- Housing of a position sensor on a press actuator; IP54, ink mist. 300 a year.
- Datum: mid-stroke axis of a 4 mm pin that enters from below, z rearward. The pin moves ±6 and ends 5.75 below the sleeve's axis.
- Cradle below: radius 21.5, z = -17 to 20. A strap 19 wide clamps the sleeve from above, at z = -11 to 8.
- To set zero, the sleeve slides ±0.8 and must not turn. The cradle has a slot for a 3 mm pin, centred at z = 15.5.
- Foam seal round the entering pin: outline 23 x 12, pressed against the sleeve.
- The sensor's insert fits a 27.8 circle and hangs on a rear cover whose face is at z = 39; its wires loop forward to z = -13.5.
- Both ends get O-ring-sealed covers with 3 mm spigots. The front one is hollow.

The cradle fixes the outside at 43, and the insert needs at least 27.8 inside. I bore it 30, which leaves a wall of 6.5: enough for three M2.5 threads in each end, on a 35 circle, and stiff under the strap. Aluminium 6061 is light and easily turned, and anodising protects it.

The sleeve is 52 long, from the rear cover's face to z = -13, where the hollow front cover takes the last of the wire loop. Both covers' spigots and O-rings run in the same plain bore, with 0.5 mm chamfers to let them in.

The window underneath is 6 wide and 18.6 long. Pin and stroke take 16, zero setting 1.6, and 0.5 mm stays free at either end. At either end of the zero setting the foam still overlaps it by 1.4 mm. A 2.98 hole, 3 deep, holds the pin that slides in the cradle's slot; it lets the sleeve move along but not turn.

The part in FreeCAD (millimetres):

```python
"""Sensor sleeve. Its front end is at z = 0, which is z = -13 from the brief's datum; its underside, with window and pin hole, looks toward -x."""

import FreeCAD as App
import Part
from FreeCAD import Vector
from math import cos, radians, sin

PITCH = {2.5: 0.45, 3: 0.5, 4: 0.7, 5: 0.8, 6: 1, 8: 1.25, 10: 1.5, 12: 1.5, 16: 1.5, 17: 1, 24: 2}
TAP_DRILL = {2.5: 2.05, 3: 2.5, 4: 3.3, 5: 4.2, 6: 5, 8: 6.8, 10: 8.5, 12: 10.5, 16: 14.5, 24: 22}
LEAD_IN = 0.5
MOUTH = 0.2
PIN_PRESS = 0.02
DOWEL = 3
OVERTRAVEL = 6
X_FINGER = 35
FINGER_D = 4
GUIDE_L = 2 * OVERTRAVEL + FINGER_D + 1
SENSOR_D = 43
SENSOR_L = 52
X_SENSOR = 22
LID_CIRCLE = 35
SENSOR_BORE = 30
LID_DEPTH = 7
X_ZERO_PIN, ZERO_PIN_L, ZERO_RANGE = 50.5, 6, 0.8  # a pin under the sleeve, in a slot of the saddle, clocks the sensor and lets it slide this far each way
WINDOW_W, WINDOW_L = 6, GUIDE_L + 2 * ZERO_RANGE


def around(circle, count, start=0):
    """Points evenly spaced on a pitch circle."""
    return [(circle / 2 * cos(radians(start + k * 360 / count)), circle / 2 * sin(radians(start + k * 360 / count))) for k in range(count)]


def section(outside, bore):
    """Half section of a turned piece. Corners are (diameter, z)."""
    points = [Vector(d / 2, 0, z) for d, z in [*outside, *reversed(bore)]]
    return Part.Face(Part.makePolygon(points + points[:1]))


def hole_tool(*steps):
    """What a drill takes out below z = 0: corners (diameter, depth), ending in the drill's point."""
    d, depth = steps[-1]
    half = section([(a, -b) for a, b in steps], [(0, -steps[0][1]), (0, -depth - 0.3 * d)])
    return half.revolve(Vector(0, 0, 0), Vector(0, 0, 1), 360)


def drill_depth(d, depth):
    return depth + 2.5 * PITCH[d]


# The cone of each hole's mouth starts above the face, so that the tool stands clear of it.
def tapped(d, depth):
    return hole_tool((d + 4 * MOUTH, -MOUTH), (d, MOUTH), (d, depth), (TAP_DRILL[d], depth), (TAP_DRILL[d], drill_depth(d, depth)))


def reamed(d, depth):
    return hole_tool((d + 4 * MOUTH, -MOUTH), (d, MOUTH), (d, depth), (round(d, 1) - 0.2, depth), (round(d, 1) - 0.2, depth + 1))


NOSE_HOLES, LID_HOLES = around(LID_CIRCLE, 3), around(LID_CIRCLE, 3, 60)
SLEEVE_OUTSIDE = [(SENSOR_D - 2 * MOUTH, 0), (SENSOR_D, MOUTH), (SENSOR_D, SENSOR_L - MOUTH), (SENSOR_D - 2 * MOUTH, SENSOR_L)]
SLEEVE_INSIDE = [(SENSOR_BORE + 2 * LEAD_IN, 0), (SENSOR_BORE, LEAD_IN), (SENSOR_BORE, SENSOR_L - LEAD_IN), (SENSOR_BORE + 2 * LEAD_IN, SENSOR_L)]

sleeve = section(SLEEVE_OUTSIDE, SLEEVE_INSIDE).revolve(Vector(0, 0, 0), Vector(0, 0, 1), 360)

lid_hole = tapped(2.5, LID_DEPTH)
nose_hole = lid_hole.rotated(Vector(0, 0, 0), Vector(1, 0, 0), 180)
for x, y in NOSE_HOLES:
    sleeve = sleeve.cut(nose_hole.translated(Vector(x, y, 0)))
for x, y in LID_HOLES:
    sleeve = sleeve.cut(lid_hole.translated(Vector(x, y, SENSOR_L)))

r = WINDOW_W / 2
low = X_FINGER - X_SENSOR - WINDOW_L / 2 + r
high = X_FINGER - X_SENSOR + WINDOW_L / 2 - r
window = Part.Wire([
    Part.LineSegment(Vector(0, r, low), Vector(0, r, high)).toShape(),
    Part.Arc(Vector(0, r, high), Vector(0, 0, high + r), Vector(0, -r, high)).toShape(),
    Part.LineSegment(Vector(0, -r, high), Vector(0, -r, low)).toShape(),
    Part.Arc(Vector(0, -r, low), Vector(0, 0, low - r), Vector(0, r, low)).toShape(),
])
sleeve = sleeve.cut(Part.Face(window).extrude(Vector(-SENSOR_D, 0, 0)))

pin_hole = reamed(DOWEL - PIN_PRESS, ZERO_PIN_L / 2)
pin_hole.Placement = App.Placement(Vector(-SENSOR_D / 2, 0, X_ZERO_PIN - X_SENSOR), App.Rotation(Vector(0, 1, 0), -90))
sleeve = sleeve.cut(pin_hole)

result = sleeve
Part.show(result)
```
